Design the arm that presses one jaw onto a hot bar. Two work opposite each other on a turning head. From the fulcrum's axis, with the arm at mid-grip:

- **Fulcrum:** 200 mm pin between cheeks 450 mm apart. The head's axis is 280 mm inward.
- **Jaw pin:** 150 mm, 850 mm ahead and 75 mm outward. The jaw is 580 mm wide and swivels. A bar across each end keeps the pin in, with two M16 screws 270 mm apart in the arm.
- **Tail pin:** 200 mm, 300 mm behind and 440 mm outward. Two links, 281 mm over both, push it outward to grip. A keeper plate at one end holds the pin, with two M16 screws 100 mm apart in the arm.

The arm closes 7.6° and opens 31° from here. Fully open, it must stay within 1,055 mm of the head's axis, or it hits the floor. The jaw presses back with 970 kN at rated pressure, and with up to 1,150 kN at relief. With the arms level, each also takes 80 kN and 200 kN m sideways. Bars are at 1,200 °C, and scale falls. Build 12 a year.

Links and jaw both have to sit inside the arm, so it becomes a channel, open toward the bar, that widens into a fork. At 12 a year I sand-cast it on its side in 42CrMo4; milling the channel from solid would waste most of the block. Bores and thrust faces are finished afterwards.

Behind, the body is 444 mm wide with 81 mm walls, and the links have 282 mm between them. Ahead, the fork leaves 582 mm, so the hot jaw can grow 1 mm a side.

The critical section lies 510 mm behind the jaw pin, where the body is still narrow and about 430 mm deep. At relief the grip gives 1,150 x 0.51 = 587 kN m there, or about 95 MPa, and the side load adds some 20. Radii of 150 mm inside the fork ease the change of width. Cast steel can crack at sharp corners as it cools or is quenched, so the channel's walls meet the back in radii of 20 mm, which clear links and jaw. Round the fulcrum's hub the radii are 15 mm, as the wall stands out only 17 mm beyond it.

The fulcrum is bored to 230 mm for bushes. The fork's outer corners are cut back to a radius of 1,040 mm with the arm open, which clears the floor by 15 mm.

The part in CadQuery (millimetres):

```python
"""Tong arm, at mid-grip.

The origin lies on the head's axis: x runs along the pins, y rearward, z outward. The fulcrum's axis is at y = -1030, z = 280.
"""

from math import acos, atan2, cos, degrees, dist, radians, sin, tan
import cadquery as cq

PITCH = {6: 1, 10: 1.5, 12: 1.75, 16: 2, 18: 1, 20: 2.5, 22: 1.5, 27: 2, 30: 3.5, 36: 4, 42: 4.5, 48: 2, 72: 2, 100: 3}
KEEPER_W = 50
KEEPER_PITCH = 100
KEEPER_BITE = 12
AXIS_LOW = 1055
FULCRUM = (-1030, 280)
TAIL = (-730, 720)
JAW_PIN_AT = (-1880, 355)
LOAD_ARM = 2500  # 200 kN m at 80 kN; here only the length of the cylinder that trims the fork's corners
ARM_OPEN = 31
OPEN_CIRCLE = 2 * (AXIS_LOW - 15)  # the open arms turn clear of the floor at the lowest level axis
FULCRUM_BORE = 230
TAIL_PIN = 200
TONG_PIN = 150
ARM_HALF = 222
WEB_HALF = 141
FORK_HALF = 390
JAW_HALF = 290
FORK_BOSS = 330
BOSS_HALF = FORK_HALF + 15
FORK_COVE, JAW_PLAY = 150, 1  # inside the fork, where the hot jaw has room to grow on each side
BACK_COVE, HUB_COVE = 20, 15  # where the channel's walls meet the back and the fulcrum's hub, against cracks in casting and quenching
TAIL_KEEPER = 290
LOCK_PITCH = 270
LOCK_ANGLE = 115


def polar(r, angle, centre=(0, 0)):
    return (centre[0] + r * cos(radians(angle)), centre[1] + r * sin(radians(angle)))


def heading(a, b):
    return degrees(atan2(b[1] - a[1], b[0] - a[0]))


def swung(point, centre, angle):
    return polar(dist(point, centre), heading(centre, point) + angle, centre)


def circle_of(pcd, count, centre=(0, 0), start=0):
    return [polar(pcd / 2, start + 360 * k / count, centre) for k in range(count)]


def keeper_offset(pin):
    return pin / 2 - KEEPER_BITE + KEEPER_W / 2


def keeper_holes(centre, pin, angle):
    return [polar(KEEPER_PITCH / 2, angle + turn, polar(keeper_offset(pin), angle, centre)) for turn in (-90, 90)]


def outline(points):
    """A polygon; a third number rounds that corner."""
    corners = [p[:2] for p in points]
    sketch = cq.Sketch().polygon(corners + corners[:1])
    for u, v, *radius in points:
        if radius:
            sketch = sketch.reset().vertices(cq.selectors.NearestToPointSelector((u, v, 0))).fillet(radius[0])
    return sketch.reset()


def belt(circles, x=0):
    """The outline, square to x, that wraps circles (y, z, radius) anticlockwise; a negative radius is a hollow."""
    spans = []
    for a, b in zip(circles, circles[1:] + circles[:1]):
        normal = heading(a, b) - degrees(acos((a[2] - b[2]) / dist(a[:2], b[:2])))
        spans.append((polar(a[2], normal, a), polar(b[2], normal, b)))
    wire = cq.Workplane("YZ", origin=(x, 0, 0)).moveTo(*spans[0][0])
    for (_, end), following in zip(spans, spans[1:] + spans[:1]):
        wire = wire.lineTo(*end).tangentArcPoint(following[0], relative=False)
    return wire.close().val()


def holes(d, *points):
    """Cutters for through holes along x."""
    return cq.Workplane("YZ", origin=(-1000, 0, 0)).pushPoints(points).circle(d / 2).extrude(2000)


def tapped(d, depth, *points, plane):
    """Cutters for blind threads, drilled three pitches deeper. A tapped hole has its thread's major diameter."""
    drill = (d - PITCH[d]) / 2
    bottom = depth + 3 * PITCH[d]
    cutter = (
        cq.Workplane("XZ")
        .polyline([
            (0, 0),
            (d / 2, 0),
            (d / 2, -depth),
            (drill, -depth),
            (drill, -bottom),
            (0, -bottom - drill / tan(radians(59))),
        ])
        .close()
        .revolve(360, (0, 0, 0), (0, 1, 0))
        .val()
    )
    return cq.Workplane(plane).pushPoints(points).eachpoint(cutter, True)


def flared(narrow, wide, start, end, end_r=75):
    """A plan that is narrow behind start and wide ahead of end."""
    side = [(narrow, 0), (narrow, start, 75), (wide, end, end_r), (wide, -2400)]
    return outline(side + [(-x, *rest) for x, *rest in side[::-1]])


def arm_skin():
    """The fork's outer corners are relieved to the circle in which the open arms turn."""
    profile = [(*TAIL, 165), (-1700, 530, 145), (-1975, 500, 65), (-2085, 375, 45), (*JAW_PIN_AT, 175), (-1480, 130, -220), (*FULCRUM, 185)]
    half = FORK_HALF + 10
    draft = half * tan(radians(1.2))
    drafted = [(y, z, r - draft) for y, z, r in profile]
    skin = cq.Workplane(obj=cq.Solid.makeLoft([belt(profile), belt(drafted, half)], True)).mirror("YZ", union=True)
    plan = cq.Workplane("XY", origin=(0, 0, -1000)).placeSketch(flared(ARM_HALF, FORK_HALF, -1370, -1500)).extrude(2000)
    skin = skin.intersect(plan)
    for s in (-1, 1):
        boss = cq.Solid.makeCone(
            FORK_BOSS / 2, FORK_BOSS / 2 - 4, BOSS_HALF - FORK_HALF,
            cq.Vector(s * FORK_HALF, *JAW_PIN_AT), cq.Vector(s, 0, 0),
        )
        skin = skin.union(cq.Workplane(obj=boss))
    open_axis = cq.Plane((0, *swung((0, 0), FULCRUM, ARM_OPEN)), (0, *polar(-1, ARM_OPEN + 90)), (0, *polar(-1, ARM_OPEN)))
    return skin.intersect(cq.Workplane(open_axis).circle(OPEN_CIRCLE / 2).extrude(LOAD_ARM))


def arm_room():
    """The channel under the back, open for the links and the jaw, round the fulcrum's hub."""
    side = outline([(-450, 0), (-450, 1000), (-890, 1000), (-890, 755, 40), (-1700, 580, 110), (-1880, 510, 110), (-2250, 510), (-2250, 0)])
    plan = flared(WEB_HALF, JAW_HALF + JAW_PLAY, -1440, -1520, FORK_COVE)
    room = (
        cq.Workplane("YZ", origin=(-FORK_HALF, 0, 0))
        .placeSketch(side)
        .extrude(2 * FORK_HALF)
        .intersect(cq.Workplane("XY", origin=(0, 0, -1100)).placeSketch(plan).extrude(2200))
        .cut(holes(330, FULCRUM))
    )
    room = room.edges("%CIRCLE").filter(lambda edge: abs(2 * edge.radius() - 330) < 0.005).fillet(HUB_COVE)

    def at_back(edge):
        middle = edge.positionAt(0.5)
        return abs(middle.x) > 1 and middle.y < -880 and middle.z > 500

    return room.edges().filter(at_back).fillet(BACK_COVE)


part = (
    arm_skin()
    .cut(arm_room())
    .cut(holes(FULCRUM_BORE, FULCRUM))
    .cut(holes(TAIL_PIN, TAIL))
    .cut(holes(TONG_PIN, JAW_PIN_AT))
    .cut(tapped(16, 35, *keeper_holes(TAIL, TAIL_PIN, TAIL_KEEPER), plane=cq.Plane((ARM_HALF, 0, 0), (0, 1, 0), (1, 0, 0))))
)
for s in (-1, 1):
    screws = [(y, s * z) for y, z in circle_of(LOCK_PITCH, 2, JAW_PIN_AT, LOCK_ANGLE)]
    part = part.cut(tapped(16, 35, *screws, plane=cq.Plane((s * BOSS_HALF, 0, 0), (0, 1, 0), (s, 0, 0))))

result = part
```
